Falling concrete would dent the chromed rod of a tool-tilting cylinder. A fixed sleeve shields the barrel; this part moves with the rod and shields it at every stroke. 150 are needed a year.

Datum: the barrel's eye, x toward the rod, y up from the cylinder's axis.
- The rod's eye moves from x = 496 to 848. Its flat top is at y = 41, with two M8 threads 23 mm behind the eye's centre, 44 mm apart.
- The gland ends at x = 464; the rod is 35 mm thick.
- The sleeve is 99 mm wide, its top at y = 40, and it ends at x = 460. Its screw heads stand at x = 15, 14 mm wide, with their tops at y = 44.4.
- A plastic pad at x = 424 to 460 has its top at y = 40.7 and can carry the free end.
- Swinging plates pass at 54 mm either side of the axis.

The guard has to telescope over the sleeve, inside plates only 108 mm apart. A channel bent from 3 mm S235 fits: 100 mm inside leaves 0.5 mm a side over the sleeve, and 106 mm outside leaves 1 mm to the plates.

Its length is set at both ends of the stroke. It reaches back 462 mm from the rod's eye. With the rod in, its end stops at x = 34, 12 mm short of the sleeve's screw heads. With the rod out, it stops at x = 386 and still laps the sleeve by 74 mm, with the whole pad under it.

The roof's underside is at y = 41, flush with the eye's top, where two M8 screws hold it. The sides hang to y = −36, below the rod, and rise toward the eye. Each has an open notch at the free end.

The model, in CadQuery:

```python
"""Tilt guard slider. The origin is the centre of the rod's eye, not the barrel's; x and y point as in the brief."""

import cadquery as cq

CLEAR = {3: 3.2, 4: 4.5, 5: 5.5, 6: 6.6, 8: 9, 10: 11, 12: 13.5, 16: 17.5, 22: 23, 26: 27}
TILT_GUARD_T = 3
SLIDER_IN = 50
SLIDER_TOP = 41
SLIDER = [(-462, 45), (-462, 20), (-436, 20, 15), (-436, -12, 15), (-462, -12), (-462, -36, 6), (-90, -36, 20), (-34, 18, 10), (-14, 24), (-14, 45)]
SLIDER_SCREWS = [(-23, 22), (-23, -22)]


def outline(points, half):
    """A prism across Z from corners (x, y) and rounded corners (x, y, r)."""
    body = cq.Workplane("XY").polyline([p[:2] for p in points]).close().extrude(half, both=True)
    for x, y, r in [p for p in points if len(p) == 3]:
        body = body.edges("|Z").edges(cq.selectors.NearestToPointSelector((x, y, 0))).fillet(r)
    return body


def channel(half, t, r, depth, top, length):
    """A channel along X that is open downward and ends at x = 0; half is its inside, and r is the inside radius."""
    base = cq.Workplane("XY", origin=(-length, top - depth, 0))
    centred = (False, False, True)
    outside = base.box(length, depth, 2 * (half + t), centered=centred).edges("|X and >Y").fillet(r + t)
    inside = base.box(length, depth - t, 2 * half, centered=centred).edges("|X and >Y").fillet(r)
    return outside.cut(inside)


guard = channel(SLIDER_IN, TILT_GUARD_T, TILT_GUARD_T, 100, SLIDER_TOP + TILT_GUARD_T, 470)
guard = guard.intersect(outline(SLIDER, 100))
screws = cq.Workplane("XZ").pushPoints(SLIDER_SCREWS).circle(CLEAR[8] / 2).extrude(100, both=True)
guard = guard.cut(screws)

result = guard
```
